Two upright plates flank the flight pack of a racing quadcopter and meet the ground before it does in a roll-over. Measure y forward from the craft's centre and z up from the deck's top face, in mm.

- Stands on a deck 1.5 thick. The deck's edge has a notch 3.8 wide at y = -61, and its front edge lies at y = 63. The plate must be held down at both.
- Spacers with M3 threads join the two plates at (68.5, 5) and (-60.5, 5.5).
- The pack spans y = -40 to 48 and reaches z = 24.
- A 30 N sideways knock at either end must leave no permanent bend.
- Plates are lost in crashes, so left and right should interchange.
- Yearly need: 4,000.

A flat plate without a handed feature fits either side, so I laser-cut one shape from 1.5 mm aluminium 7075-T6 and anodise it black.

The plate holds itself down. At the rear a 3.6 mm neck passes through the 3.8 mm notch and spreads into a hook on both sides. At the front a second hook reaches about 1.7 mm under the deck's edge. Both leave 1.7 mm for the 1.5 mm deck. The spacers' screws, through 3.2 mm holes, then keep the plate from moving sideways out of the notch.

Along the pack the rim stands at least 29 mm above the deck, 5 mm over the pack. At nose and tail the plate runs on into fins, about 168 mm overall. Eight windows save mass; those along the pack leave slanting ribs 4 to 5 mm wide.

The fins are the weak spot: if one rib, 5 mm wide, takes the whole knock 22 mm from the fin's tip, I estimate 350 MPa against a yield of about 460 MPa, still to be tested.

The part in CadQuery (millimetres):

```python
"""Side plate, drawn flat: x is the brief's y, and y is the height above the ground, with the deck's top face at 46.5. The lists below call these two y and z."""

import math
import cadquery as cq

ARM_T, DECK_T, SIDE_T = 3, 1.5, 1.5
POST_L = 20
M3_CLEAR = 3.2
TIP_H = 2
ARM_LOW = TIP_H + POST_L
ARM_TOP = ARM_LOW + ARM_T
DECK_LOW = ARM_TOP + POST_L
DECK_TOP = DECK_LOW + DECK_T
CUT_R, THROAT_R = 0.8, 0.2  # inside corners, and those in which another plate's edge sits
NOTCH_Y = -61
NOTCH_W = 3.8
PLAY, LOOSE = 0.1, 0.2  # between cut or moulded faces, and where a sheet's thickness counts too
FRONT_STEP_Y = 63
CROSS_POSTS = [(68.5, 51.5), (-60.5, 52)]  # y, z
HOOK_Z, NECK, HOOK_END = DECK_LOW - LOOSE, NOTCH_W / 2 - PLAY, FRONT_STEP_Y + LOOSE
SIDE_OUTLINE = [(-79, 48.4, 0.5), (-68, 48, 1), (-66.8, DECK_TOP, 0.5),
                (NOTCH_Y - NECK, DECK_TOP, THROAT_R), (NOTCH_Y - NECK, HOOK_Z, THROAT_R), (NOTCH_Y - 5.8, HOOK_Z, 0.5), (NOTCH_Y - 2.2, 39.6, 3),
                (NOTCH_Y + 2.2, 39.6, 3), (NOTCH_Y + 6.5, HOOK_Z, 0.5), (NOTCH_Y + NECK, HOOK_Z, THROAT_R), (NOTCH_Y + NECK, DECK_TOP, THROAT_R),
                (HOOK_END, DECK_TOP, THROAT_R), (HOOK_END, HOOK_Z, THROAT_R), (60.3, HOOK_Z, 0.5), (67.5, 39.3, 3), (73, 39, 3), (77, 43.3, 3), (88.5, 50.3, 3),
                (90.2, 54.5, 3), (77, 77.6, 2), (56, 80.9, 0.6), (59.3, 74.6, CUT_R), (20, 79.2, 400), (-52, 76, 2), (-57.5, 81, 2), (-79.3, 81.2, 0.6), (-65.3, 63, 3)]
SIDE_WINDOWS = [[(-69, 76), (-58, 76), (-53.5, 72), (-47, 72), (-43.7, 57), (-54.5, 57)],
                [(-42.3, 72.6), (-31.3, 73), (-28, 57), (-39, 57)], [(-26.7, 73.2), (-15.7, 73.6), (-12.3, 57), (-23.2, 57)],
                [(-11.6, 73.8), (-1, 74), (2.7, 57), (-8, 57)], [(3, 74), (17.3, 74), (21, 57), (6.8, 57)],
                [(21.5, 74), (32.3, 73.4), (35.8, 57), (25, 57)], [(37, 73), (46, 72), (64.5, 59.5), (62.5, 57), (40.7, 57)],
                [(62.7, 76), (75, 74), (86.3, 53.7), (73, 45.2), (73, 63.5), (61.7, 71.7)]]
WINDOW_R = 1.2
SIDE_HOLES = [(68, 61.5, 3), (70.3, 42.7, 2.5), (15.7, 49.7, 2.5), (NOTCH_Y, 42.7, 2.5)]  # y, z, diameter
FIN_SLOT_AT, FIN_SLOT = (-68.3, 78.6), (4.6, 1.7)


def blend(before, corner, after, radius):
    """Where an arc of that radius leaves the leg before a corner, its middle, and where it meets the next leg."""
    back, on = (before - corner).normalized(), (after - corner).normalized()
    half = back.getAngle(on) / 2
    run = radius / math.tan(half)
    return corner + back * run, corner + (back + on).normalized() * (radius / math.sin(half) - radius), corner + on * run


def outline(corners, radius=0):
    """A closed wire through rounded corners (x, y) or (x, y, radius)."""
    corners = [(*corner, radius)[:3] for corner in corners]
    points = [cq.Vector(x, y) for x, y, _ in corners]
    wire = cq.Workplane("XY")
    for k, point in enumerate(points):
        start, middle, end = blend(points[k - 1], point, points[(k + 1) % len(points)], corners[k][2])
        wire = wire.lineTo(start.x, start.y) if k else wire.moveTo(start.x, start.y)
        wire = wire.threePointArc((middle.x, middle.y), (end.x, end.y))
    return wire.close()


plate = outline(SIDE_OUTLINE).extrude(SIDE_T)
for window in SIDE_WINDOWS:
    plate = plate.cut(outline(window, WINDOW_R).extrude(SIDE_T))
for y, z, d in SIDE_HOLES + [(*at, M3_CLEAR) for at in CROSS_POSTS]:
    plate = plate.cut(cq.Workplane("XY").moveTo(y, z).circle(d / 2).extrude(SIDE_T))
plate = plate.cut(cq.Workplane("XY").center(*FIN_SLOT_AT).slot2D(*FIN_SLOT).extrude(SIDE_T))

result = plate
```
